An outdoor switchgear section of 900 kg stands on a base frame. This member runs along each long side of that frame. Positions count from the rear face (y), the centreline (x) and the ground (z).

- It joins the front and rear end members, whose facing sides lie at y = 83 and 1,695.
- The floor sheet rests on it, with its underside at z = 114.
- Two cross members, 76 wide and 38 high, meet its inner side at y = 711 and 920.
- Room: x = 363 to 454. Everything below z = 76 stays open for forks.
- Forks enter from the side. Each of the four contacts takes 900 x 9.81 / 4 = 2.2 kN. The member bears this between posts, which stand on the floor up to 747 mm apart.
- On the +x side only, two M8 bolts come down through the floor at x = 403, y = 1,270 and 1,530, to hold a heater plate. They are tightened from above alone.
- Outdoor use.
- Two per section, 600 a year.

The member has to fill 38 mm between fork space and floor, give the floor a flat seat and bear on forks. Rolled steel channel, 76 x 38 with 4.76 mm walls, does this as bought, so it is only sawn to 1,612 mm and drilled.

The toes point down. The web then lies flat under the floor for welding, the forks bear on two edges, and no water collects in the channel. A fork midway between two posts bends it with 2.2 x 0.747 / 4 = 0.41 kN m. With a section modulus of about 3,400 mm³ that is 121 MPa, which S235 bears.

Two 10.5 mm holes in the web, 381 and 641 mm from the middle of the length, centre M8 weld nuts. They lie 13 mm off the web's centreline, where the heater plate's bolts come down. The nuts sit between the toes, out of reach of the forks, and need no spanner from below.

Both sides get the same drilled piece. On the side without a heater, the unbroken floor sheet covers the spare holes. The channel is powder-coated after the frame is welded, with the threads masked.

The part in OpenSCAD (millimetres):

```openscad
// Base side, as it lies on the +x side of the section.
// X runs toward the front from the middle of its length, at y = 889 in the section.
// Y runs toward the section's centreline from the middle of the web, at x = 416.
// Z runs up from the edges of the toes, 76 above the ground.

$fn = 96;

PLATE = 4.76;
SHEET = 3.04;
NUT_HOLE = 10.5;  // centres a DIN 929 weld nut, M8
HALF = 457;
DEPTH = 1778;
INSIDE = HALF - SHEET;
SKID_Y = 45;
CHANNEL_W = 76;
CHANNEL_H = 38;
BASE_SIDE_X = INSIDE - CHANNEL_W / 2;
BASE_SIDE_L = DEPTH - 2 * SKID_Y - CHANNEL_W;
CONTROL_X = 430;
CONTROL_Y = 1400;
CONTROL_BOLTS = [[-27, -130], [-27, 130]];
BASE_SIDE_NUTS = [for (b = CONTROL_BOLTS)
    [CONTROL_Y + b[1] - DEPTH / 2, BASE_SIDE_X - CONTROL_X - b[0]]];
eps = 0.01;

module channel(length) {
    rotate([90, 0, 90])
        linear_extrude(length, center = true)
            difference() {
                translate([-CHANNEL_W / 2, 0])
                    square([CHANNEL_W, CHANNEL_H]);
                translate([PLATE - CHANNEL_W / 2, -eps])
                    square([CHANNEL_W - 2 * PLATE, CHANNEL_H - PLATE + eps]);
            }
}

module holes(d, points) {
    for (p = points)
        translate([p[0], p[1], CHANNEL_H - PLATE - eps])
            cylinder(d = d, h = PLATE + 2 * eps);
}

difference() {
    channel(BASE_SIDE_L);
    holes(NUT_HOLE, BASE_SIDE_NUTS);
}
```
